This part is the ground contact of a drone's right leg. It spreads the landing load and carries a sprung charging leaf.

Datum: the floor under the middle of the leg's strut; x outward, y forward, in mm.

- The strut ends 12 above the floor in an oval about 192 long and 39 wide. It takes screws at y ±76, from below.
- Two bought rubber feet, 20 across and 3 high, must stand at least 200 apart.
- The leaf is 22 wide and reaches from y −28 to 72. Its flat root seats 5.3 above the floor, on M3 screws at y −22 and 13. Its M4 terminal at y −10 has a lead that rises into the strut.
- A hard landing puts 680 N on the leg, shared by both feet.
- Rain, grit, −10 to 45 °C.

150 right-hand pieces a year.

The feet have to stand wide for stability, so they end up 231 mm apart, about 20 mm beyond the strut's tips. Each takes 340 N, which bends the skid with about 6.8 N m where the strut stops.

A thin tray alone would be weak there. Under its 2.2 mm deck runs a keel 30 mm wide that carries both feet in under the strut. At the strut's tips it is 25 mm wide and 9 mm deep with the deck, so 6.8 N m gives 20 MPa. Beside the leaf's bay, at the terminal's slot, the deck, the bay's 3 mm walls and the tray's rims have a section modulus of only about 167 mm³. If the strut takes none of the 6.8 N m, the estimate there is 41 MPa, still to be tested. Printed PA12 breaks at about 48 MPa, and sooner when warm, so the test must include 45 °C.

The bay, 24 × 172 mm, gives the leaf room to move and reaches both strut screws. Two cross blocks in it hold the leaf's inserts at the right height, and a slot lets the terminal and lead up into the strut.

Printed PA12 makes this keel, tray and blocks in one piece without tools. The outline is 326 mm long, with a tapered nose.

The model, in CadQuery:

```python
"""Right skid, in the drone's coordinates: the brief's datum, on the floor under the strut's middle, lies at x 191, y -11, z -290."""

import math
import cadquery as cq

SEAM_Z = 290  # over the floor
M3_CLEAR = 3.4
SKID_CORNERS = [(218, 171, 2), (194, 171, 2), (176, 104, 150), (167, 30, 150), (167, -155, 12), (218, -155, 6)]
FOOT_D = 20
FOOT_H = 3
SKID_T = 9
SKID_DECK = 2.2
SKID_SCREWS = 76
LEG_WALL = 1.3
SKID_Z, SKID_TOP = FOOT_H - SEAM_Z, FOOT_H + SKID_T - SEAM_Z
FEET = [(197, 105), (196, -126)]
KEEL_CORNERS = [(206, 105, 2), (187, 105, 2), (176, 70, 20), (176, -92, 20), (187, -126, 2), (206, -126, 2)]  # under the deck: it carries both feet in under the strut
KEEL_BAY = (24, 172, 10)  # in the keel, for the contact and the skid's screws: width, length, corner
CONTACT_AT, CONTACT_T, CONTACT_R = (191, -11), 0.8, 4
CONTACT_ARM, CONTACT_TIP = (44, 6), (9, 30)  # length and angle
CONTACT_SCREWS = (-22, 13)
TERMINAL_Y = -10
ON_BASE = (True, True, False)


def outline(corners, z):
    """A polygon with a radius of its own at each corner."""
    wire = cq.Wire.makePolygon([cq.Vector(x, y, z) for x, y, _ in corners], close=True)
    for x, y, radius in corners:
        corner = min(wire.Vertices(), key=lambda v: (v.Center() - cq.Vector(x, y, z)).Length)
        wire = wire.fillet2D(radius, [corner])
    return cq.Workplane(origin=(0, 0, z)).add(wire).toPending()


CONTACT_HOLES = [(CONTACT_AT[0], CONTACT_AT[1] + y) for y in CONTACT_SCREWS]
SKID_HOLES = [(CONTACT_AT[0], CONTACT_AT[1] + way * SKID_SCREWS) for way in (-1, 1)]


def contact_depth():
    """From the top of the leaf's root down to the underside of its heel."""
    arm, droop = CONTACT_ARM[0], math.radians(CONTACT_ARM[1])
    half_bend = math.radians(CONTACT_TIP[1]) / 2
    heel = -CONTACT_T / 2 - arm * math.sin(droop)
    bend_centre = heel + (CONTACT_R + CONTACT_T / 2) * math.cos(half_bend - droop) / math.cos(half_bend)
    return CONTACT_R + CONTACT_T - bend_centre


CONTACT_Z = contact_depth() - SEAM_Z

base = cq.Workplane(origin=(0, 0, SKID_Z))
contact_base = cq.Workplane(origin=(0, 0, CONTACT_Z))

shell = outline(SKID_CORNERS, SKID_Z).extrude(SKID_T).faces(">Z").edges().fillet(1.5)
hollow = outline(SKID_CORNERS, SKID_Z).offset2D(-(LEG_WALL + 0.3)).extrude(SKID_T - SKID_DECK)
feet = cq.Workplane(origin=(0, 0, SKID_Z)).pushPoints(FEET).circle(FOOT_D / 2 + 1).extrude(SKID_T - 1)

bay_width, bay_length, bay_corner = KEEL_BAY
bay = (
    cq.Workplane(origin=(*CONTACT_AT, SKID_Z))
    .box(bay_width, bay_length, SKID_T - 1, centered=ON_BASE)
    .edges("|Z")
    .fillet(bay_corner)
)
keel = outline(KEEL_CORNERS, SKID_Z).extrude(SKID_T - 1).cut(bay)

bars = (
    cq.Workplane(origin=(0, 0, CONTACT_Z))
    .pushPoints(CONTACT_HOLES)
    .box(48.5, 10, SKID_TOP - CONTACT_Z - 1, centered=ON_BASE)
)
part = shell.cut(hollow).union(feet).union(keel).union(bars)

part = part.cut(contact_base.pushPoints(CONTACT_HOLES).circle(2).extrude(6, combine=False))
part = part.cut(contact_base.pushPoints(CONTACT_HOLES).circle(M3_CLEAR / 2).extrude(7, combine=False))
part = part.cut(base.pushPoints(SKID_HOLES).circle(M3_CLEAR / 2).extrude(SKID_T, combine=False))
part = part.cut(
    base.pushPoints([(CONTACT_AT[0], CONTACT_AT[1] + TERMINAL_Y / 2)])
    .slot2D(12 - TERMINAL_Y, 12, 90)
    .extrude(SKID_T, combine=False)
)

result = part
```
